- Supports the sloping floor of a spill sump in a solvent cabinet, and the drum scales that stand on that floor.
- It spans front to rear between two base rails of 304 tube, 50 × 50 × 2, whose inner faces are 1,197 mm apart.
- Heights from the base rails' underside: the sump floor's underside is at 62.5 at the front face and 50.0 at the rear face, a fall of 0.6°. Nothing may hang below 0.
- Each scale stands on two legs, 160 apart, with one of these members under each leg. A leg bears from 169 to 509 behind the front face.
- Drum and roller bed weigh 250 kg, so 2,450 N per scale, centred 339 behind the front face.
- The sump holds 310 L when full, and its floor lies on five of these rails.
- Indoors, 15 to 30 °C; solvent vapour.
- Five per cabinet, 300 a year.

This is a beam with a fixed slope and very little height. At the rear there are exactly 50 mm between the sump floor and the underside of the frame, so a deeper section would hang out below.

A 304 square tube of 50 × 50 × 2 fills that height, and it is the stock the base rails are already cut from. With the drum shared evenly, each rail takes 1,225 N. 1,225 × 339 × 858 / 1,197 is 298,000 N·mm, and over about 5,700 mm³ that gives 52 MPa. If one rail had to take the whole 2,450 N it would see 104 MPa. A full sump, even of a liquid as heavy as water, adds 310 kg over five rails, or about 610 N each. 610 × 1,197 / 8 is 91,000 N·mm, another 16 MPa. The worst is then 120 MPa, still under 60% of 304's yield of about 210.

Both ends are sawn 0.6° off square and parallel to each other. They then stand upright against the base rails when the tube lies at the sump's fall. Square ends would leave a wedge of 0.5 mm to fill with weld.

The tube has no holes. It is TIG-welded to the base rails at both ends. At the front its upper 12.5 mm stand above the base rail, so the weld there runs along the foot and up the sides only. A strip of 2 mm sheet, 50 × 12.5, must be welded over the bore that stays open above the rail, or solvent could collect in the tube.

The model, in CadQuery:

```python
"""Sump rail. It lies at the sump's fall, between the base rails.

Here it is drawn level, about the middle of the tube, with +Y toward the rear.
"""

import cadquery as cq

DEPTH = 1300
TUBE, TUBE_WALL, TUBE_CORNER = 50, 2, 3
SKIN = 1.5
INSIDE = SKIN + TUBE  # from the cabinet's front to the front base rail's inner face, and the same at the rear
SUMP_FALL = 0.6  # the sump's floor falls so many degrees toward the rear

bore = (
    cq.Workplane("XY")
    .box(TUBE - 2 * TUBE_WALL, DEPTH, TUBE - 2 * TUBE_WALL)
    .edges("|Y")
    .fillet(TUBE_CORNER - TUBE_WALL)
)

# the room between the base rails, upright while the rail lies at the fall
room = (
    cq.Workplane("XY")
    .box(2 * TUBE, DEPTH - 2 * INSIDE, 4 * TUBE)
    .rotate((0, 0, TUBE / 2), (1, 0, TUBE / 2), SUMP_FALL)
)

result = (
    cq.Workplane("XY")
    .box(TUBE, DEPTH, TUBE)
    .edges("|Y")
    .fillet(TUBE_CORNER)
    .cut(bore)
    .intersect(room)
)
```
